A small camera sits between two side mounts in a quadcopter's nose; this is the left one. Datum: the camera's pivot on its left face. Sizes in mm.

- The camera weighs 8 g, has an M2 thread 3.5 deep at the pivot for an M2 x 6 cap screw, and is tilted by hand. It must keep its angle at ten times its weight.
- The floor is 16.4 below the pivot and the roof 18.6 above. Posts elsewhere set that distance, and the mount must not disturb it.
- The floor is 2.5 thick and has a slot 12 long and 2.9 wide, centred 0.5 ahead and 1.25 outboard.
- The 2.5 thick roof has a 3 mm hole 4 ahead and 5 outboard, and a 2.4 mm hole 13.5 behind and 4 outboard for a 2.2 x 9.5 tapping screw.
- A 5.5 mm post stands 14.5 ahead and 5 outboard.
- 2,000 a year; a small mould can be paid for.

Friction under one M2 screw has to hold the camera, so the mount needs a stiff, flat face. Glass-filled nylon gives that, and moulding forms wall, rail and tab in one shot.

The wall is 2.5 mm thick. At the pivot an 8 mm boss adds 1.5 mm, and a 1 mm recess seats the screw's head, which leaves 3 mm clamped against the camera. Above, the wall grows into a rail 7 mm wide that lies under the roof. The rail carries a 2.7 mm peg and, at its rear, a boss 7 mm deep with a 1.8 mm pilot hole for the tapping screw.

Below, a 2 mm tab enters the floor's slot, and the wall stops 0.3 mm short of the floor, so the posts alone set the height. The mould opens sideways, with 1 degree of draft; the upright peg and pilot hole need one slide. The wall also has a slanted slot and a small eye.

The model, in CadQuery:

```python
"""Left cheek. Camera side plate; x = 0 is the face against the camera, z = 0 the bottom plate's face (the floor). It hangs from the top plate (the roof).
+x is outboard and -y ahead; the pivot lies at y = -61.5, z = 16.4.
CHEEK_PEG, CHEEK_SCREW and CHEEK_FOOT count x from the camera's middle, 9.5 inboard of x = 0."""

import cadquery as cq

SKID_T = 3.5
PLATE_T = 2.5
LONG_POST = 35
M2_CLEAR = 2.2
BOTTOM_Z = SKID_T - PLATE_T
ARM_Z = BOTTOM_Z + PLATE_T
CHEEK_PEG, CHEEK_SCREW = (14.5, -65.5), (13.5, -48)
CHEEK_FOOT, CHEEK_FOOT_SLOT = (10.75, -62), (12, 2.9)  # tab slot in the bottom plate: length, width
PIVOT_Y = -61.5
PIVOT_Z = ARM_Z + 16.4
CAM_W = 19
CHEEK_T, CHEEK_FROM, CHEEK_TO, CHEEK_BOSS_D, CHEEK_BOSS_H = 2.5, -72.5, -51.5, 8, 1.5
DRAFT = 1
CHEEK_BLEND = 0.7
CHEEK_EYE_D, CHEEK_EYE_AT = 2.4, (1.5, 6.5)  # from the pivot
PIVOT_RECESS = 1
PIVOT_RECESS_D = 5
RAIL_W, RAIL_H, RAIL_FROM, RAIL_TO, PEG_D, PEG_H = 7, 2.5, -69, -45, 2.7, 1.5  # rail under the top plate
PILOT_D = 1.8
PILOT_BOSS_FROM = -52.5
PILOT_BOSS_H = 7
FOOT_GAP, TAB_DEEP = 0.3, 2  # the standoffs alone set the plates' distance


def rounded(corners):
    """A face through corners (x, y, radius)."""
    points = [c[:2] for c in corners]
    face = cq.Sketch().polygon(points + points[:1])
    for x, y, r in corners:
        if r:
            face = face.vertices(cq.selectors.NearestToPointSelector((x, y, 0))).fillet(r).reset()
    return face


pivot, over, rail, boss = (PIVOT_Y, PIVOT_Z - ARM_Z), LONG_POST + 2, LONG_POST - RAIL_H, LONG_POST - PILOT_BOSS_H
tab_from, tab_to = [CHEEK_FOOT[1] + end * (CHEEK_FOOT_SLOT[0] - CHEEK_FOOT_SLOT[1]) / 2 for end in (-1, 1)]
wall = rounded([(CHEEK_FROM, over, 0), (CHEEK_FROM, FOOT_GAP, 1), (tab_from, FOOT_GAP, 0.3), (tab_from, -TAB_DEEP, 0.6), (tab_to, -TAB_DEEP, 0.6),
                (tab_to, FOOT_GAP, 0.3), (CHEEK_TO, FOOT_GAP, 1), (CHEEK_TO, over, 0)])
flange = rounded([(RAIL_FROM, over, 0), (RAIL_FROM, rail, 1), (PILOT_BOSS_FROM, rail, 1), (PILOT_BOSS_FROM, boss, 1), (RAIL_TO, boss, 1), (RAIL_TO, over, 0)])

above = cq.Workplane("XY", origin=(0, PIVOT_Y, LONG_POST)).box(50, 50, 10, centered=(True, True, False))
cheek = (
    cq.Workplane("YZ")
    .placeSketch(wall)
    .extrude(CHEEK_T, taper=DRAFT)
    .union(cq.Workplane("YZ").placeSketch(flange).extrude(RAIL_W, taper=DRAFT))
    .cut(above)
)
cheek = (
    cheek.edges()
    .filter(
        lambda e: abs(e.Center().x - CHEEK_T) < 0.001
        and boss < e.Center().z < LONG_POST - 0.1
        and e.Center().y > CHEEK_FROM + 1
    )
    .fillet(CHEEK_BLEND)
)

openings = (
    cq.Workplane("YZ")
    .pushPoints([(PIVOT_Y - 1, 6.5)])
    .slot2D(13, 3, 25)
    .pushPoints([(pivot[0] + CHEEK_EYE_AT[0], pivot[1] + CHEEK_EYE_AT[1])])
    .circle(CHEEK_EYE_D / 2)
    .extrude(CHEEK_T, taper=-DRAFT)
)
pivot_boss = (
    cq.Workplane("YZ", origin=(CHEEK_T, *pivot))
    .circle(CHEEK_BOSS_D / 2)
    .extrude(CHEEK_BOSS_H, taper=DRAFT)
)
cheek = (
    cheek.cut(openings)
    .union(pivot_boss)
    .edges(cq.selectors.NearestToPointSelector((CHEEK_T, *pivot)))
    .fillet(CHEEK_BLEND)
)

peg = cq.Solid.makeCone(
    PEG_D / 2, PEG_D / 2 - 0.2, PEG_H, cq.Vector(CHEEK_PEG[0] - CAM_W / 2, CHEEK_PEG[1], LONG_POST), cq.Vector(0, 0, 1)
)
result = (
    cheek.union(cq.Workplane(obj=peg))
    .copyWorkplane(cq.Workplane("XY", origin=(0, 0, LONG_POST)))
    .pushPoints([(CHEEK_SCREW[0] - CAM_W / 2, CHEEK_SCREW[1])])
    .hole(PILOT_D)
    .copyWorkplane(cq.Workplane("YZ", origin=(CHEEK_T + CHEEK_BOSS_H, 0, 0)))
    .pushPoints([pivot])
    .cboreHole(M2_CLEAR, PIVOT_RECESS_D, PIVOT_RECESS)
)
```
